Each large joint of a robot arm has an open gap between its housing and the link that turns against it. A part is needed to close most of it against dust and splashes.

- Housing end: Ø118 face with a seat Ø112 × 3 mm deep. This face is the datum.
- The turning link's lip, Ø116, lies 11 mm from it.
- Hexagon screws stand on that lip's side to a height of 4.5 mm. With the seal removed, a spanner must reach them from the side.
- A stretched rubber band closes the rest. It grips a seat of Ø112.6 × 2 mm on the part, turns it with the link and presses it toward the housing.
- Rubbing speed about 0.15 m/s, dry, without scoring the aluminium casting.
- 5 to 40 °C, damp air, welding dust.
- Three per arm, 3,000 a year.

Dry rubbing against a casting calls for a plastic that slides without grease, so the ring is turned from acetal tube. No mould is needed for a plain turned section.

A Ø117.4 collar, 4 mm high, runs on the housing's end face. A spigot 2.7 mm long enters the 3 mm seat and keeps the ring central without touching the bottom. Its radial play is 0.45 mm. Acetal grows: 55.5 mm × 0.00011 × 20 K is 0.12 mm, and about 0.4% of damp swelling adds 0.22 mm. A close fit would seize.

The spigot's wall is 1.55 mm, with one straight bore of Ø108 through the whole ring. Below the collar, the step of Ø112.6 × 2 mm takes the band. The ring ends 6 mm from the housing, so 5 mm stays open above the lip for the spanner.

The model, in build123d:

```python
"""Large sliding ring. The housing's end face lies at z = 1.5, and z points into the housing."""

from types import SimpleNamespace as Sizes
from build123d import *

LARGE = Sizes(
    name="Large", r=59, port_r=58, port_z=60, top=134, rim_z=97, crown=9, blend=2.2, badge_r=31, gap=9.5, end_z=1.5, ring_h=4.5,
    # coupling
    bolt=5, bolt_len=14, bolt_r=49, washer_d=10, washer_t=1, flange_rim=5, hub_r=43.5, rib_r=(16, 38),
    # strain wave gear with its crossed roller bearing
    gear_r=55, spline_r=42.5, pilot_r=33, teeth_r=32, spline_top=11, race_z=12.5, brim_z=27.5, brim_r=45, gear_seat=31,
    gear_screw=4, gear_screws=12, gear_screw_r=51, gear_screw_len=25, out_screws=16, out_screw_r=38.5, out_screw_len=16,
    # the O-ring under the brim lies on the outer wall of its gland, which is as wide as a cutter that reaches it
    gland_r=47.5, gland_w=6,
    # rotor shaft, bearings and seals
    shaft_r=15, drive_r=14, flats=26, nose_r=12.5, shaft_bore_r=10.5, bearing_r=21, seal_r=18.5, nose_seal_r=16,
    boss_r=24.2, groove_r=13.3, clip_t=1.5, clip_w=3.2,
    # motor
    stator_r=42.5, stack_z=43.5, stack=23, air_r=31.5, rotor_r=25.5, coil_h=5.5, coil_r=40.3,
    # rear end
    mouth_r=56, pocket_corner=2.5, flat_x=43.5, duct_x=54, carrier_z=75, carrier_r=52.5, carrier_x=45.5, fix_r=48.5, post_r=45,
    star_r=35.5, pin_r=33.5, track_r=(14, 22), board_r=52, board_x=46.5, post=45,
    tube_r=9, tube_wall=2, journal_r=8.5, steady_r=11.5, disc_r=25, disc_screw_r=20, bundle=4)
SMALL = Sizes(
    name="Small", r=47, port_r=45.5, port_z=47, top=110, rim_z=81, crown=7, blend=4, badge_r=25, gap=7, end_z=1, ring_h=3,
    bolt=3, bolt_len=12, bolt_r=38, washer_d=7, washer_t=0.5, flange_rim=5, hub_r=33, rib_r=(13, 30),
    # strain wave gear with its crossed roller bearing
    gear_r=35, spline_r=25, pilot_r=19, teeth_r=18, spline_top=8, race_z=9.5, brim_z=18, brim_r=26, gear_seat=20.5,
    gear_screw=3, gear_screws=8, gear_screw_r=32, gear_screw_len=16, out_screws=8, out_screw_r=22, out_screw_len=12, gland_r=28.5, gland_w=2,
    # rotor shaft, bearings and seals
    shaft_r=10, drive_r=9, flats=16.5, nose_r=8, shaft_bore_r=6.5, bearing_r=16, seal_r=13, nose_seal_r=11,
    boss_r=19, groove_r=8.5, clip_t=1.2, clip_w=2.4,
    # motor
    stator_r=25, stack_z=41, stack=8, air_r=17.5, rotor_r=13, coil_h=4, coil_r=22.9,
    # rear end
    mouth_r=41.5, pocket_corner=2, flat_x=26.5, duct_x=39.5, carrier_z=57, carrier_r=40, carrier_x=27, fix_r=34, post_r=35,
    star_r=27, pin_r=25, track_r=(8, 15), board_r=40, board_x=31.5, post=40,
    tube_r=6, tube_wall=2.5, journal_r=5, steady_r=7.5, disc_r=18, disc_screw_r=14, bundle=2.9)
RECESS = 5  # of a port, which centres the flange
EASY = 0.006  # radial play of the seats that centre the wave generator and the encoder rings
MOUTH = 3  # depth of the sliding ring's seat
RING_PLAY, RING_WALL = 0.45, 1.55  # of the sliding ring's spigot, which grows in that seat when warm or damp
STATOR_LEDGE, COIL_ROOM = 1, 1.5  # the milled pocket leaves the end winding 1.2 at its side (small: 1.1) and 1.5 under it
BEARING_W = 7
CARRIER_T = 5
SPRING_H = 1.5  # wave washers as fitted
STAR_T = 2
FRICTION_T = 1  # washers on both sides of the brake star
STANDOFF = 25
BAND_SEAT = 2
LEAD_SLOT = 9
for j in (LARGE, SMALL):
    j.flange_r = j.port_r - 2.5
    j.band_r = j.port_r - 1.7  # seat of the rubber band
    j.face_z = -j.gap - RECESS
    j.keyhole = j.washer_d + 0.5
    j.front_z = j.gear_seat + 5.5  # front rotor bearing
    j.magnet_z = max(j.stack_z - 2, j.front_z + BEARING_W + 1.5)
    j.seat_r = j.bearing_r + EASY  # the outer rings slide in; a wave washer stronger than the reducer's thrust holds the front one on its shoulder
    j.pocket_r, j.pocket_z = j.stator_r - STATOR_LEDGE, j.stack_z - j.coil_h - COIL_ROOM  # round the lower end winding
    j.deck = j.carrier_z + CARRIER_T
    j.rear_z = j.deck - 1.5 - SPRING_H - BEARING_W  # rear rotor bearing
    j.star_z = j.deck + FRICTION_T
    j.clip_z = j.star_z + STAR_T + FRICTION_T + SPRING_H
    j.cap_boss = j.top - j.deck - j.post  # from the cap's top down to its posts
    j.wheel_z = j.deck + 8.5  # motor encoder wheel
    j.tail_z = j.wheel_z + 7  # end of the rotor shaft
    j.tail_r = j.drive_r - 0.5
    j.board_z = j.deck + STANDOFF
    j.track_z = j.board_z - 1.5
    j.ring_seat_r = j.journal_r - 0.2  # of the output encoder ring
    j.notch_r = j.air_r + 1.5 + LEAD_SLOT / 2
    j.clip_x = j.board_x + 3.5


def broken(points):
    """Corners (r, z) of a turned outline; a third number chamfers that corner."""
    out = []
    for before, p, after in zip([points[-1], *points], points, [*points[1:], points[0]]):
        here = Vector(*p[:2])
        out += [tuple(here + (Vector(*q[:2]) - here).normalized() * p[2])[:2] for q in (before, after)] if len(p) > 2 else [p]
    return out


def half(points):
    """Half section of a turned shape."""
    return Face(Wire.make_polygon([(r, 0, z) for r, z in broken(points)]))


def turned(points):
    with BuildPart() as piece:
        revolve(half(points), Axis.Z)
    return piece.part


def sliding_ring_outline(j):
    """It turns with the output flange; the band presses it against the housing's end, on which it slides. It leaves the spanner a slot of 5 (small: 4)."""
    spigot, collar, top = j.mouth_r - RING_PLAY, BAND_SEAT - j.ring_h, j.end_z + MOUTH - 0.3
    bore = spigot - RING_WALL
    return [(bore, -j.ring_h), (j.band_r, -j.ring_h, 0.2), (j.band_r, collar), (j.r - 0.3, collar, 0.4), (j.r - 0.3, j.end_z), (spigot, j.end_z), (spigot, top, 0.4), (bore, top)]


LARGE.sockets = Sizes(tube_power=(0, -36), port_power=(22, 22), tube_bus=(15, -12), port_bus=(35, -12), motor=(12, 38))
SMALL.sockets = Sizes(tube_power=(0, -30), port_power=(9, 18.5), tube_bus=(11, -11), port_bus=(22, -11), motor=(8, 29))
LARGE.wires = Sizes(tube=121, tube_power=40, tube_bus=30, port_power=42, port_bus=29, tube_net="+48V",
                    gauge=16, amps=12, leads=(11, 46, 45), lead_r=36.5, lead_way=(2, 0, 3), notch=(42.6, 0, 81), notch_way=(2, 0, 3), tie=6)
SMALL.wires = Sizes(tube=100, tube_power=32, tube_bus=26, port_power=36, port_bus=26, tube_net="+48V_ON",
                    gauge=22, amps=2.5, leads=(10, 32, 29), lead_r=20.5, lead_way=(0, 0, 1), notch=(27.5, 0, 59.3), notch_way=(1, 0, 0), tie=4.7)
j = LARGE

result = turned(sliding_ring_outline(j))
```
